- Seals an oil-filled gear room in a robot's wrist, between a cast housing and its cast cover.
- Both joint faces are flat. The land is 12 mm wide and follows an egg-shaped outline: an arc of 106 mm radius about the datum (0, 0), an arc of 44 mm radius about (-113, 0), joined by tangents.
- Eight M5 cover screws pass through the land: six at 100 mm from the datum, at ±24°, ±72° and ±120°; two at 38 mm from (-113, 0), at 130° and 230°.
- The tightened joint should close to 0.8 mm, since an air fitting on the cover is placed from it.
- Gear oil inside, polishing grit and spray outside.
- 1,000 a year, the same for left and right.

Nitrile rubber stands gear oil, and sheet of 1 mm closes to the 0.8 mm joint with a fifth of its thickness squeezed. That also lets it follow small errors in two milled faces.

The gasket uses the full 12 mm of the land. The screws run down its middle, so 5.5 mm holes leave 3.25 mm of rubber on either side; a narrower band would leave less just where the oil could escape to a screw.

The outline and hole pattern are symmetrical about the long axis, so one piece fits either side and can be laid either way up. It is cut in one stroke on a steel-rule die, which is cheap enough for 1,000 a year and makes outline, inside and holes together. The piece is 263 by 212 mm.

The part in CadQuery (millimetres):

```python
"""Cheek gasket."""

import math
import cadquery as cq


def polar(radius, angle):
    return radius * math.cos(math.radians(angle)), radius * math.sin(math.radians(angle))


CLEARANCE = {3: 3.4, 4: 4.5, 5: 5.5, 6: 6.6, 8: 9, 10: 11, 12: 13.5, 16: 17.5, 24: 26}
CHEEK_PINION, CHEEK_WHEEL = (2, 27, 14), (2, 86, 14)  # module, teeth, width
CROSS_X = -CHEEK_PINION[0] * (CHEEK_PINION[1] + CHEEK_WHEEL[1]) / 2
CHEEK_RADII, CHEEK_WALL = (106, 44), 12
CHEEK_SCREWS = [
    (x + dx, dy)
    for x, r, angles in ((0, CHEEK_RADII[0], (-120, -72, -24, 24, 72, 120)), (CROSS_X, CHEEK_RADII[1], (130, 230)))
    for dx, dy in (polar(r - CHEEK_WALL / 2, a) for a in angles)
]
GASKET = 1


def cheek_outline(less=0):
    """An arc about the datum and a smaller one about (CROSS_X, 0), joined by tangents; less sets it inward."""
    large, small = (r - less for r in CHEEK_RADII)
    angle = 90 + math.degrees(math.asin((large - small) / -CROSS_X))
    (ax, ay), (bx, by) = polar(large, angle), polar(small, angle)
    return (
        cq.Workplane("XY")
        .moveTo(ax, -ay)
        .threePointArc((large, 0), (ax, ay))
        .lineTo(CROSS_X + bx, by)
        .threePointArc((CROSS_X - small, 0), (CROSS_X + bx, -by))
        .close()
    )


gasket = (
    cheek_outline()
    .extrude(GASKET)
    .cut(cheek_outline(CHEEK_WALL).extrude(GASKET))
    .faces(">Z")
    .workplane(origin=(0, 0, 0))
    .pushPoints(CHEEK_SCREWS)
    .hole(CLEARANCE[5])
)

result = gasket
```
